- Soft layer between a drone's battery packs and the metal shelf they stand on; it stops rattle and protects the packs' cases.
- From the shelf's centre, mm: the flat runs from x = −99 to 96, where a bend to an upright lip begins, and y = ±76.5.
- The shelf has two windows, 140 × 48 with 10 mm corners, centred at y = ±38.5.
- Two button-head screws hold the shelf at (±85, 0); their heads are 7.6 across and 2.2 high, and must not touch the packs.
- Two packs, 192 × 76 and 2 kg each, slide in along x and are strapped down.
- Space between packs and shelf: 3.
- Damp, salty air. 60 a year.

The screw heads stand 2.2 mm above the shelf, so the pad has to keep the packs higher than that even when strapped down. A 3 mm foam leaves 0.8 mm for squeeze, 27% of its thickness, and fills the space given. The packs weigh 39 N, and two straps drawn to 50 N each press with 200 N more; over the pad's 157 cm² that makes 15 kPa. The foam must therefore take at least 35 kPa to squeeze by 25%; a soft one would let the packs down onto the screws.

It is one piece of self-adhesive closed-cell polyethylene foam, 190 × 153 mm, which soaks up no salt water. It ends at x = 95, before the shelf's bend starts, so its edge lies flat and won't peel when a pack is pushed against the lip. The windows repeat those of the shelf: foam over a hole would carry nothing and could be pushed through.

Two 9 mm holes clear the screw heads by 0.7 mm all round, so the shelf can be unscrewed without lifting the pad. The laser cuts outline, windows and holes together, and the windows keep their place without a die.

The part in OpenSCAD (millimetres):

```openscad
// Pack pad.

$fn = 96;

PACK = [192, 76, 65];
PACK_Y = 38.5;
PAD_T = 3;
HANGER_X = 85;
HANGER_D = 9;
WINDOW = [140, 48];
WINDOW_R = 10;
eps = 0.01;

module shelf_windows() {
    for (y = [-PACK_Y, PACK_Y])
        translate([0, y])
            offset(r = WINDOW_R)
                square([WINDOW[0] - 2 * WINDOW_R, WINDOW[1] - 2 * WINDOW_R], center = true);
}

module pack_pad() {
    difference() {
        translate([0, 0, PAD_T / 2])
            cube([PACK[0] - 2, 2 * PACK_Y + PACK[1], PAD_T], center = true);

        translate([0, 0, -eps])
            linear_extrude(height = PAD_T + 2 * eps)
                shelf_windows();

        for (x = [-HANGER_X, HANGER_X])
            translate([x, 0, -eps])
                cylinder(h = PAD_T + 2 * eps, d = HANGER_D);
    }
}

pack_pad();
```
